A hollow shaft is wanted for a robot joint's motor. Depths run back from the joint's output face.

On it sit, from the front: a reducer input, bore 14, from 5 to 14, pressed; a bearing, bore 15, from 20 to 25; the magnet rotor, bore 17, from 28 to 47, bonded; a second bearing, from 48.5 to 53.5; a brake disc, bore 14, from 56 to 59.4, pressed; and an encoder ring, bore 13.5, whose front face is at 65.5, bonded.

A cable tube 9.95 mm across passes through the shaft and turns 101 times slower. A polymer bush, 11 outside and 6 long, carries the tube at the shaft's rear end, from 61 to 67. Nothing else may touch it.

The shaft runs at about 3,000 rpm and carries roughly 1 N·m at peak. The motor housing is closed and dry. 360 a year.

The cable tube sets the bore, and the bought parts' bores set the outside, so the wall is thin: 1.7 mm under the press seats and 1.2 mm round the bush. Torque is no problem. At 1 N·m the 14 mm seat sees under 3 MPa of shear. Press fits and running accuracy decide, hence quenched and tempered 42CrMo4, turned, with journals and press seats ground.

The bore is 10.6 mm, which leaves 0.3 mm round the tube. At the rear it opens to 11 mm for the bush.

Diameters step up toward the middle, so everything slides on from its own end. Press seats are 14.03 mm and bearing journals 15.01 mm. The rotor's seat is 16.96 mm, with room for adhesive, and the rotor stops against a 20 mm collar from depth 26 to 28. Each bearing has a shoulder, at 25 and 48.5. The encoder ring stops at 65.5 on a 13.46 mm tail.

The shaft runs from 4.5 to 67, so it is 62.5 mm long. Blackening adds no thickness that matters to the fits.

The part in OpenSCAD (millimetres):

```openscad
// Large motor shaft.

$fn = 96;

// size 17
brim = 24;
wave = 14;
end = 50;

BEARING_BORE = 15;
SHAFT_END = 14;
SHAFT_BORE = 10.6;
ROTOR_BORE = 17;
TUBE_BUSH = 11;
TUBE_BUSH_W = 6;
PRESS = 0.03;  // on the diameter
SLIP = 0.04;
JOURNAL = BEARING_BORE + 0.01;

function xy(p) = [p[0], p[1]];
function toward(p, q, distance) = p + distance * (q - p) / norm(q - p);

// The points of a profile whose corners may carry a chamfer as their third number.
function chamfered(profile) =
    let (n = len(profile))
    [for (i = [0 : n - 1])
        let (here = profile[i], p = xy(here))
        each len(here) > 2
            ? [for (j = [i + n - 1, i + 1]) toward(p, xy(profile[j % n]), here[2])]
            : [p]];

// A round piece, from the (radius, z) points of its half section.
module turned_piece(profile) {
    rotate_extrude()
        polygon(chamfered(profile));
}

module motor_shaft() {
    seat = (SHAFT_END + PRESS) / 2;
    journal = JOURNAL / 2;
    rotor = (ROTOR_BORE - SLIP) / 2;
    tail = (SHAFT_END - 0.5 - SLIP) / 2;

    turned_piece([
        [SHAFT_BORE / 2, -4.5],
        [seat, -4.5, 0.4],
        [seat, -wave],
        [journal, -wave],
        [journal, -brim - 1],
        [rotor, -brim - 1],
        [rotor, -brim - 2],
        [10, -brim - 2],
        [10, -brim - 4],
        [rotor, -brim - 4],
        [rotor, 1.5 - end, 0.3],
        [journal, 1.5 - end],
        [journal, -end - 6],
        [seat, -end - 6],
        [seat, -end - 15.5],
        [tail, -end - 15.5],
        [tail, -end - 17, 0.3],
        [TUBE_BUSH / 2, -end - 17, 0.3],
        [TUBE_BUSH / 2, TUBE_BUSH_W - end - 16.5],
        [SHAFT_BORE / 2, TUBE_BUSH_W - end - 16.3]
    ]);
}

motor_shaft();
```
